Design the rear armour of a small vehicle that is shot at with lead-core rifle ball from 100 m and more. Heights are from the ground, sideways places from the centreline.

It lies on a tub 536 mm wide with 6 mm armour on both sides. It must cover heights 203 to 510, where a lid skirt takes over. The tub has M8 threads at 240 to each side, height 255, and 98 to each side, height 490.

These stand on the tub and must stay reachable:
- a filter 124 mm square, centred at height 400
- three controls 210 to the right, up to 46 mm across, at heights 456, 398 and 342; the top one has a handle 56 wide
- a cable sleeve 17.2 mm across, 176 to the left at height 427

Separate hard covers, fixed to this piece, will shield the openings. Rain and mud; 60 a year.

Everything behind this plate that needs air or a hand gets an opening, and the covers then stop what the opening lets in. So I keep each opening close round what it serves and leave broad steel between them for the covers' studs and welds.

The filter gets a 128 mm square, 2 mm clear all round. The three controls share one window of 66 × 160 mm: 5 mm beside the handle, and 113 mm of plate between window and filter. The cable sleeve passes a 20 mm hole. Four 9 mm holes take the M8 screws.

The blank is 548 × 307 mm, so it also covers the side armour's edges. It is 6 mm wear steel of 450 HB, laser cut, because drilling and sawing plate this hard is slow. It is preheated before the covers' fixings are welded on. The plate's rating is still to be proved by firing.

CAD program (build123d, mm):

```python
"""Rear plate. Its openings lie behind separate hard covers.

It is drawn flat: x points to the vehicle's left from the centreline, y up from the ground, and z forward. The face at z = 6 lies on the tub, and the covers go on the face at z = 0.
"""

from build123d import *

ARMOUR = 6
HULL_W = 548
ARMOUR_LOW = 203
ARMOUR_TOP = 510  # behind the skirt
CLEAR = {3: 3.4, 4: 4.5, 5: 5.5, 6: 6.6, 8: 9, 10: 11, 12: 12.5, 20: 22}  # clearance holes
LEAD_HOLE_D = 16
FAN_Z = 400
VENT = 128
WELL_X = 176
WELL_TOP = 500
STOP_RISE = 39
STOP_SUNK = 10
STOP_LEAD_DROP = 24
STOP_Z = WELL_TOP - STOP_SUNK - STOP_RISE
STOP_LEAD = (WELL_X, STOP_Z - STOP_LEAD_DROP)
SWITCH_X, SWITCH_Z, SWITCH_WINDOW = -210, 397, (66, 160)
REAR_SCREWS = [(s * x, z) for x, z in ((240, 255), (98, 490)) for s in (1, -1)]


def holes(points, d):
    """Round holes, as a sketch to be added or cut."""
    with BuildSketch() as cut:
        with Locations(*points):
            Circle(d / 2)
    return cut.sketch


def outline(points):
    """A polygon; a corner given as (x, y, radius) is rounded."""
    with BuildSketch() as shape:
        Polygon(*[p[:2] for p in points], align=None)
        for p in points:
            if len(p) == 3:
                fillet(shape.vertices().sort_by_distance((p[0], p[1], 0))[0], p[2])
    return shape.sketch


with BuildPart() as plate:
    with BuildSketch():
        add(outline([(-HULL_W / 2, ARMOUR_LOW), (HULL_W / 2, ARMOUR_LOW), (HULL_W / 2, ARMOUR_TOP), (-HULL_W / 2, ARMOUR_TOP)]))
        add(holes(REAR_SCREWS, CLEAR[8]), mode=Mode.SUBTRACT)
        add(holes([STOP_LEAD], LEAD_HOLE_D + 4), mode=Mode.SUBTRACT)
        with Locations((0, FAN_Z)):
            RectangleRounded(VENT, VENT, 6, mode=Mode.SUBTRACT)
        with Locations((SWITCH_X, SWITCH_Z)):
            RectangleRounded(*SWITCH_WINDOW, 6, mode=Mode.SUBTRACT)
    extrude(amount=ARMOUR)

result = plate.part
```
